The last wheel of a small servo turns the output shaft, so any slack in it is felt at the horn. Heights start at its underside.

It fits a brass shaft with a square 3.2 mm across flats, whose corners are rounded to 4 mm diameter. It is fitted from below and must stay put. It also holds up a stop plate at 3.0 mm.

The driving pinion is hardened steel: 8 teeth, module 0.3, profile shift +0.5, axis 5.85 mm away, teeth covering the full height. A reduction of 3.875:1 is required. The wheel turns inside a bore of 10.1 mm, and another wheel passes 0.35 mm below.

Stall torque is 0.59 N m and lasting torque 0.2 N m, through 180 degrees, in grease. Plan for 100,000 a year.

Torque at the pitch radius is 0.59 N m / 4.65 mm = 127 N. Bronze flanks would yield under that, so the wheel is 16MnCr5, turned, broached, hobbed and case-hardened. It uses the whole 3 mm of height as face width, which brings contact stress to about 2,230 MPa at stall.

Thirty-one teeth give the ratio. With a shift of -0.5 the tips are at 9.6 mm, 0.25 mm clear of the bore all round.

The hole is a 3.18 mm square with rounded corners, 0.02 mm under the shaft. The flats carry the torque and the press only holds the wheel in place. A 3.6 mm lead-in on the upper face, which meets the shaft first, eases the flats on.

The teeth are thinned by only 0.01 mm, because lash here reaches the horn undivided.

The part in build123d (millimetres):

```python
"""Output wheel. A piece of its own, so that it can be steel and the shaft drawn brass rod."""

import math
from build123d import *

MODULE = 0.3  # as on the driving pinion
PRESSURE_ANGLE = 20
SHIFT = 0.5  # plus on the pinions, minus on the wheels
BACKLASH = 0.01  # off the teeth of the pinions and of the output wheel
WHEEL_TEETH = 31
OUTPUT_FACE = 3
BEARING_BORE = 4
JOURNAL_D = BEARING_BORE  # k5
DRIVE_SQUARE = 3.2
DRIVE_PRESS = 0.02
DRIVE_SINK = 3.6  # lead-in of the wheel's square hole
UP = (Align.CENTER, Align.CENTER, Align.MIN)
DOWN = (Align.CENTER, Align.CENTER, Align.MAX)


def polar(radius, angle):
    return radius * math.cos(math.radians(angle)), radius * math.sin(math.radians(angle))


def drive_square(undersize=0):
    """The square on the output shaft; the journal's round is left on its corners."""
    with BuildSketch() as section:
        Circle((JOURNAL_D - undersize) / 2)
        Rectangle(DRIVE_SQUARE - undersize, DRIVE_SQUARE - undersize, mode=Mode.INTERSECT)
    return section.sketch


def wheel_d(teeth):
    return MODULE * (teeth + 2 - 2 * SHIFT)


def tooth_gaps(teeth, shift, tip_d, backlash=BACKLASH):
    """The gaps of an involute gear that has a tooth on +X."""
    pitch_r = MODULE * teeth / 2
    alpha = math.radians(PRESSURE_ANGLE)
    base_r = pitch_r * math.cos(alpha)
    root_r = pitch_r - MODULE * (1.25 - shift)
    half_tooth = (math.pi / 2 + 2 * shift * math.tan(alpha) - backlash / MODULE) / teeth

    def flank(r):
        roll = math.acos(min(1, base_r / r))
        return polar(r, math.degrees(math.pi / teeth - half_tooth - (math.tan(alpha) - alpha) + (math.tan(roll) - roll)))

    foot_r, end_r = root_r + 0.45 * MODULE, tip_d / 2 + BACKLASH
    upper = [flank(foot_r + (end_r - foot_r) * k / 5) for k in range(6)]
    lower = [(x, -y) for x, y in upper]
    with BuildSketch() as gap:
        with BuildLine():
            Spline(*upper)
            Polyline(upper[-1], (end_r + MODULE, 0), lower[-1])
            Spline(*lower)
            if shift > 0:
                # The hob leaves a pinion's root deep at its sides, where the wheel's tips pass
                foot_x, foot_y = upper[0]
                corner_x = root_r - (foot_x - root_r) / 6
                Bezier(upper[0], (corner_x, foot_y), (corner_x, -foot_y), lower[0], weights=[1, 2, 2, 1])
            else:
                ThreePointArc(upper[0], (root_r, 0), lower[0])
        make_face()
    with BuildSketch() as gaps:
        with PolarLocations(0, teeth, start_angle=180 / teeth):
            add(gap.sketch)
    return gaps.sketch


teeth = WHEEL_TEETH
face = OUTPUT_FACE
hole = drive_square(DRIVE_PRESS)
sink = DRIVE_SINK
backlash = BACKLASH

tip_d = wheel_d(teeth)
with BuildPart() as gear:
    Cylinder(tip_d / 2, face, align=UP)
    extrude(tooth_gaps(teeth, -SHIFT, tip_d, backlash), face, dir=(0, 0, 1), mode=Mode.SUBTRACT)
    extrude(hole, face, dir=(0, 0, 1), mode=Mode.SUBTRACT)
    with Locations((0, 0, face)):
        Cone(0, sink / 2, sink / 2, align=DOWN, mode=Mode.SUBTRACT)

result = gear.part
```
